The open end of a forklift's lift cylinder needs a strong rim to which the rod's gland can be screwed.

- The barrel is 75 mm outside and 63 mm in the bore. Its end is turned to 74 mm over the last 7 mm, and its mouth is widened to 67 mm over the last 28 mm. The rim joins it there for good.
- With the rim in place, the bore is honed from this end, and the piston, 62.7 mm across, goes in the same way.
- The gland has a pilot 65.96 mm in diameter and 34 mm long, and a 95 mm flange, 15 mm thick. Eight M6 × 25 screws on an 81 mm circle hold it.
- The flange seats 40 mm above the barrel's end.
- At full stroke the piston pushes on the gland with up to 43.6 kN (140 bar).
- This end is vented and holds no oil pressure.
- 100 a year.

The rim must centre the gland, hold its screws and let hone and piston pass. I turn a ring from S355, which welds well to the barrel: 95 mm outside, matching the gland's flange, 66 mm in the bore and 46 mm long.

The bore guides the gland's pilot with 0.04 mm of play. It is 3 mm wider than the barrel's bore, so both the hone and the piston go through it. Welding can draw the ring in by more than the pilot's play. I therefore leave 1 mm on the bore's diameter and 0.5 mm on the top face, and turn both to size, true to the barrel's bore, after welding and before honing.

A recess, 74.06 mm wide and 6 mm deep, slips over the barrel's turned end and centres the ring for welding. The barrel's turned length is 7 mm, which leaves a 1 mm gap at the root of the seam.

At full stroke each screw takes 43.6 / 8 = 5.5 kN, about 270 MPa in an M6 thread. The screws reach 10 mm into threads 13 mm deep. The 14.5 mm wall leaves at least 4 mm of steel on each side of them.

The part in FreeCAD (millimetres):

```python
"""Cylinder head."""

import math
import FreeCAD as App
import Part
from FreeCAD import Vector

Z = Vector(0, 0, 1)
PITCH = {3: 0.5, 4: 0.7, 5: 0.8, 6: 1, 8: 1.25, 10: 1.5, 12: 1.75, 16: 2}


def circle_of(r, count, start=0):
    return [(r * math.cos(a), r * math.sin(a)) for a in (math.radians(start + 360 * k / count) for k in range(count))]


BARREL_TOP = 955
GLAND_Z = 995
GLAND_SCREWS = circle_of(40.5, 8, 22.5)


def chamfered(section):
    """A turned section through (r, z) or (r, z, chamfer), as plain points."""
    points = []
    for before, here, after in zip(section[-1:] + section[:-1], section, section[1:] + section[:1]):
        p = Vector(here[0], 0, here[1])
        if len(here) > 2:
            for q in (before, after):
                points.append(p + (Vector(q[0], 0, q[1]) - p).normalize() * here[2])
        else:
            points.append(p)
    return points


def turn(section):
    points = chamfered(section)
    face = Part.Face(Part.makePolygon(points + points[:1]))
    return face.revolve(Vector(0, 0, 0), Z, 360)


def drilled(d, at, way, depth):
    """A blind hole that ends in the drill's point."""
    hole = Part.makeCylinder(d / 2, depth, at, way)
    point = Part.makeCone(d / 2, 0, 0.3 * d, at + way * depth, way)
    return hole.fuse(point)


def tapped(d, at, way, depth):
    pitch = PITCH[d]
    thread = Part.makeCylinder(d / 2, depth, at, way)
    return thread.fuse(drilled(round(d - pitch + 0.01, 1), at, way, depth + 3 * pitch))


BARREL_SPIGOT = 74
CYLINDER_HEAD = [(33, 0), (BARREL_SPIGOT / 2 + 0.03, 0), (BARREL_SPIGOT / 2 + 0.03, -6, 0.5), (47.5, -6, 3), (47.5, 40, 0.5), (33, 40, 0.5)]

head = turn(CYLINDER_HEAD)
for u, v in GLAND_SCREWS:
    head = head.cut(tapped(6, Vector(u, v, GLAND_Z - BARREL_TOP), -Z, 13))

result = head.removeSplitter()
Part.show(result)
```
